On a stacker's tiller head, the driver's thumb sets speed and direction with a small wheel, one at each end of a cross shaft. Design that wheel; we fit 400 a year.

The shaft's end is 7 mm square and 10 long, with an M3 thread in its face. It turns 25° each way and springs back to the middle. Take the start of the square as datum: a grip's end stands 43 mm out from there, and a cover 1 mm behind it. Nothing else limits the wheel.

It must work from above with the thumb and from below with a finger, in gloves. Knocks reach 100 N at its edge. It has to be told from the dark head at a glance.

Gloves ask for wings. Two of them make the part 76 mm across, one above the shaft for the thumb and one below for a finger. They are 4.4 thick at the open rim and thin to 3.1 at the outer end, with rounded corners. The tip stands 12 mm beyond the wheel's rim, and up to 19 beyond its narrower outer end. Even if a wing were 3.1 thick throughout, a 100 N knock with the 19 mm lever would bend it with about 31 MPa; PC-ABS yields near 50.

PC-ABS takes such knocks and can be coloured through, here teal. It is injection moulded, which gives square socket, wings and hollow in one shot.

The wheel is 52 in diameter at its open rim and narrows outward, so the mould opens along the shaft. It is hollow, with walls of about 3 mm, and is 41 high, 2 short of the grip.

A central boss holds a square socket, 10 deep. It is 7.3 mm wide at the mouth, and its draft leaves 7.1 at the floor. With 7.1 at the mouth it would narrow to 6.9, so the 7 mm shaft would bind about halfway in, and forcing it home would strain the boss. The boss is 13 in diameter at the mouth, which keeps 1.3 mm at the socket's corners. An M3 screw goes in from outside, down a 6.2 mm well, and clamps a 2.5 mm floor against the shaft's end.

CAD program (build123d, mm):

```python
"""Butterfly."""

import math
from build123d import *

CLEAR = {3: 3.4, 4: 4.5, 5: 5.5, 6: 6.6, 8: 9, 10: 11, 12: 13.5, 16: 17.5}
SHELL_T = 3
BUTTERFLY_SOCKET = 10
BUTTERFLY_SEAT = 12.5
ROOT_FILLET = 0.9
CUT = Mode.SUBTRACT
UP = (0, 0, 1)
SITS = (Align.CENTER, Align.CENTER, Align.MIN)


def facing(point, way, across=None):
    return Location(Plane(point, x_dir=across, z_dir=way))


def outline(*corners):
    """A face through corners (u, v) or (u, v, radius)."""
    points, runs = [Vector(c[0], c[1]) for c in corners], []
    for k, c in enumerate(corners):
        p = points[k]
        a, b = (points[k - 1] - p).normalized(), (points[(k + 1) % len(points)] - p).normalized()
        if len(c) > 2 and c[2]:
            half = math.acos(a.dot(b)) / 2
            runs.append((p + a * (c[2] / math.tan(half)), p + (a + b).normalized() * (c[2] / math.sin(half) - c[2]), p + b * (c[2] / math.tan(half))))
        else:
            runs.append((p,))
    edges = []
    for run, after in zip(runs, runs[1:] + runs[:1]):
        if len(run) == 3:
            edges.append(Edge.make_three_point_arc(*run))
        if (after[0] - run[-1]).length > 1e-6:
            edges.append(Edge.make_line(run[-1], after[0]))
    face = Face(Wire(edges))
    return face if face.normal_at().Z > 0 else -face


def oblong(u0, u1, v0, v1, r=0):
    return outline((u0, v0, r), (u1, v0, r), (u1, v1, r), (u0, v1, r))


def pegs(points, way, d, length, mode=Mode.ADD):
    with Locations(*[facing(p, way) for p in points]):
        Cylinder(d / 2, length, align=SITS, mode=mode)


def bores(points, way, d, depth):
    pegs(points, way, d, depth, CUT)


def spun(*profile):
    """A solid of revolution about z through corners (r, z)."""
    return Solid.revolve(Plane.XZ * outline(*profile), 360, Axis.Z)


def turn(*profile):
    revolve(Plane.XZ * outline(*profile), Axis.Z)


def creases(part, inside=True):
    """The edges along which two faces meet in an inside corner, or else in an outside one."""
    met, found = {}, ShapeList()
    for face in part.faces():
        for edge in face.edges():
            normal = face.normal_at(edge @ 0.5)
            if edge in met and met[edge].cross(normal).dot(edge % 0.5) * (1 if inside else -1) > 0.2:
                found.append(edge)
            met[edge] = normal
    return found


def drafted(face, start, end, angle=2):
    """A sketch drawn from the parting along z, and narrowing as it goes."""
    return extrude(Pos(0, 0, start) * face, amount=end - start, taper=angle, mode=Mode.PRIVATE)


def post_of(d, z0, z1, draft=0.7, r=0):
    """A moulded boss or its hole, widening from z0, where its edge has the radius r, to z1."""
    return spun((0, z0), (d / 2, z0, r), (d / 2 + abs(z1 - z0) * math.tan(math.radians(draft)), z1), (0, z1))


def round_bosses(room, *sets, draft=0.7):
    """The room inside a shell, less its bosses and the fillets at their roots. A set: places, diameter, and height of the tips."""
    bosses = [(Vector(*point), d, tip) for points, d, tip in sets for point in points]
    at_root = lambda q: any(math.hypot(q.X - at.X, q.Y - at.Y) < d / 2 + 1 and q.Z > tip + 1 for at, d, tip in bosses)
    with BuildPart() as p:
        add(room)
        add([Pos(at) * post_of(d, tip, 60, draft) for at, d, tip in bosses], mode=CUT)
        fillet([e for e in creases(p.part, inside=False) if at_root(e @ 0.5)], ROOT_FILLET)
    return p.part


def butterfly_body():
    """A throttle wheel with two thumb wings, along z."""
    with BuildPart() as p:
        turn((0, 0), (26, 0), (24, 22, 20), (18, 41, 5), (0, 41))
        wing = drafted(oblong(-38, 38, -2.2, 2.2), 0, 38, 1)
        add(wing.fillet(9, wing.edges().group_by(Axis.Z)[-1].filter_by(Axis.Y)))
        fillet(creases(p.part), SHELL_T / 2)
    return p.part


with BuildPart() as p:
    add(butterfly_body())
    add(round_bosses(spun((0, 0), (23, 0), (21, 21.5, 17), (15.8, 38, 2), (0, 38)), ([(0, 0)], 13, 0), draft=0.55), mode=CUT)
    add(drafted(oblong(-3.65, 3.65, -3.65, 3.65), 0, BUTTERFLY_SOCKET, 0.55), mode=CUT)  # the draft leaves 7.1 at the floor, for the 7 mm shaft
    add(post_of(6.2, BUTTERFLY_SEAT, 42), mode=CUT)
    bores([(0, 0, BUTTERFLY_SOCKET)], UP, CLEAR[3], BUTTERFLY_SEAT - BUTTERFLY_SOCKET)

result = p.part
```
